A water cannon's orifice is easily bruised while the unit is lifted, hung and serviced, and a bruised edge spoils the jet. Design a ring that shields it. It goes on the front of the nozzle body, which has an M104 x 2 male thread in front of a flat 108 mm shoulder. The thread ends 16 mm from the shoulder, and the 3.15 mm next to the shoulder are a relief of 101 mm diameter. Its pitch diameter is cut 0.08 mm small for each thread of the pair that is hard anodised. From that shoulder, the datum, the orifice's end stands 13 mm forward; it is 41.5 mm across and throws a 26 mm jet along the axis. The guard should reach at least 50 mm past it, but no further than 85 mm from the datum, and stay within 130 mm diameter. It holds no pressure. It gets wet and may be gripped by hand. We need 400 a year.

The guard only takes knocks, so a light ring turned from 6061 tube is enough. Hard anodising gives it a surface that resists scratches. The coat also takes about 0.08 mm off the pitch diameter of the ring's thread, and the male thread leaves room for that.

It ends 73 mm from the shoulder, 60 mm past the orifice. The bore is 110 mm, which leaves 42 mm all round the jet, so the stream does not touch it. The outside is 116 mm, for a 3 mm wall.

The M104 thread runs the full 16 mm, and the ring's end seats on the shoulder. Ahead of the thread the bore opens to 110 mm by a short cone. The outside narrows to 110 mm at the seat, close to the shoulder's 108 mm, so there is no large step to catch on. At the mouth the outer edge has a 1 mm chamfer and the inner one 0.75 mm, since hands will hold it there. The two leave 1.25 mm of the 3 mm wall flat. A 2 mm outer chamfer would leave only 0.25 mm, a narrow ridge that is poor to grip and soon dented.

The model, in build123d:

```python
"""Nozzle guard. Its z points along the jet, and the shoulder it seats on, the brief's datum, lies at z = 455."""

import math
from build123d import *

nozzle_flare_d = 108
nozzle_seam = 455
nozzle_mouth = 528
guard_d = 116
guard_bore = 110
guard_thread = 104
guard_grip = 16


def chamfered(points):
    """A contour of (diameter, z), in which a third number breaks that corner."""
    out = []
    for k, (d, z, *size) in enumerate(points):
        for other in (points[k - 1], points[(k + 1) % len(points)]) if size else ():
            share = size[0] / math.hypot((other[0] - d) / 2, other[1] - z)
            out.append((d + (other[0] - d) * share, z + (other[1] - z) * share))
        out += [] if size else [(d, z)]
    return out


def turn(points, plane=Plane.XY, mode=Mode.ADD):
    """Revolves a contour about the plane's normal."""
    with BuildSketch(Plane(plane.origin, plane.x_dir, -plane.y_dir)) as section:
        with BuildLine():
            Polyline([(d / 2, z) for d, z in chamfered(points)], close=True)
        make_face()
    revolve(section.sketch, Axis(plane.origin, plane.z_dir), mode=mode)


nozzle_end = nozzle_seam + guard_grip
guard_outside = [(guard_bore, nozzle_mouth), (guard_d, nozzle_mouth, 1), (guard_d, nozzle_seam + 8), (nozzle_flare_d + 2, nozzle_seam)]
guard_inside = [(guard_bore + 1.5, nozzle_mouth), (guard_bore, nozzle_mouth - 0.75), (guard_bore, nozzle_end + guard_bore - guard_thread), (guard_thread, nozzle_end), (guard_thread, nozzle_seam)]

with BuildPart() as part:
    turn([*guard_outside[1:], *guard_inside[::-1]])

result = part.part
```
